A hand lever on the chassis wall engages the cutter's clutch. Design the housing that covers its hub and stops the lever at both ends of its swing: upright, and 45 degrees back.

Datum: the wall's outer face and the lever's pivot axis. A ledge runs 22 mm below the axis and reaches 84 mm out from the wall. The wall ends 70 mm above the axis. The lever is a 12 mm rod, 23 mm out from the wall, with its knob 200 mm above the axis. Its hub is 40 mm in diameter out to 46 mm; a 17 mm neck then runs to 51 mm, where an M12 bolt head sits. The neck must turn freely, so that the housing never carries the bolt's clamping force.

The hand pushes with up to 150 N. The clutch cable arrives from the front. Outdoors, 150 a year.

The wall and the ledge already close two sides, so the housing needs only an outer face and a top: one bend in 3 mm S235, 125 mm long, with open ends. The cable enters at the front.

The top lies 60 mm above the pivot. A slot in it, 14 mm wide and 74.6 mm long, is both passage and stop. Its front end meets the upright rod, and its rear end meets the rod at 45 degrees with 0.15 mm of play. The hand's 150 N becomes 150 × 200/60 = 500 N at the upright stop, which is light work for a 3 mm edge.

The outer face stands 50 mm from the wall. Its inside clears the hub by 1 mm, and an 18 mm hole lets the 17 mm neck through to the bolt head, 1 mm outside. The bolt therefore does not squeeze the box, as long as welding shifts its outer face by less than 1 mm.

The part in FreeCAD (millimetres):

```python
"""Lever box. x runs rearward, y out from the wall and z up; the wall's outer face is at y = 285, its front edge at x = 725, and the lever's pivot axis at x = 765, z = 415."""

import math
import FreeCAD as App
import Part
from FreeCAD import Vector

BEND_R = {2: 2, 3: 4, 4: 5, 6: 8}  # inside radius by thickness
TUB_Y = 285
LEDGE_Z = 393
BOX_X = 725
LEVER_AT = (765, 415)
LEVER_Y = 308
LEVER_D = 12
LEVER_SWING = 45
LEVER_NECK_D = 17
LEVER_PLAY = 1
LEVER_BOX_X1 = 850
LEVER_BOX_Y = 335
LEVER_BOX_Z = 475


def block(x0, x1, y0, y1, z0, z1):
    """A box between these faces."""
    return Part.makeBox(x1 - x0, y1 - y0, z1 - z0, Vector(x0, y0, z0))


def barrel(d, y0, y1, at=(0, 0)):
    """A cylinder along y."""
    return Part.makeCylinder(d / 2, y1 - y0, Vector(at[0], y0, at[1]), Vector(0, 1, 0))


rise = LEVER_BOX_Z - LEVER_AT[1]
back = LEVER_AT[0] + rise * math.tan(math.radians(LEVER_SWING)) + LEVER_D / 2 / math.cos(math.radians(LEVER_SWING)) + 0.15

t = 3
r = BEND_R[t]
bend_y = LEVER_BOX_Y - t - r
bend_z = LEVER_BOX_Z - t - r


def on_bend(radius, angle):
    """A point of the bend, at this angle from y towards z."""
    a = math.radians(angle)
    return Vector(BOX_X, bend_y + radius * math.cos(a), bend_z + radius * math.sin(a))


outer = [on_bend(r + t, angle) for angle in (0, 45, 90)]
inner = [on_bend(r, angle) for angle in (90, 45, 0)]
foot_out = Vector(BOX_X, LEVER_BOX_Y, LEDGE_Z)
foot_in = Vector(BOX_X, LEVER_BOX_Y - t, LEDGE_Z)
wall_top = Vector(BOX_X, TUB_Y, LEVER_BOX_Z)
wall_under = Vector(BOX_X, TUB_Y, LEVER_BOX_Z - t)
section = Part.Wire([
    Part.LineSegment(foot_out, outer[0]).toShape(),
    Part.Arc(*outer).toShape(),
    Part.LineSegment(outer[2], wall_top).toShape(),
    Part.LineSegment(wall_top, wall_under).toShape(),
    Part.LineSegment(wall_under, inner[0]).toShape(),
    Part.Arc(*inner).toShape(),
    Part.LineSegment(inner[2], foot_in).toShape(),
    Part.LineSegment(foot_in, foot_out).toShape(),
])

box = Part.Face(section).extrude(Vector(LEVER_BOX_X1 - BOX_X, 0, 0))
box = box.cut(block(LEVER_AT[0] - LEVER_D / 2, back, LEVER_Y - 7, LEVER_Y + 7, LEVER_BOX_Z - 4, LEVER_BOX_Z))  # the slot's ends stop the lever
box = box.cut(barrel(LEVER_NECK_D + LEVER_PLAY, LEVER_BOX_Y - 3, LEVER_BOX_Y, LEVER_AT))

result = box
Part.show(result)
```
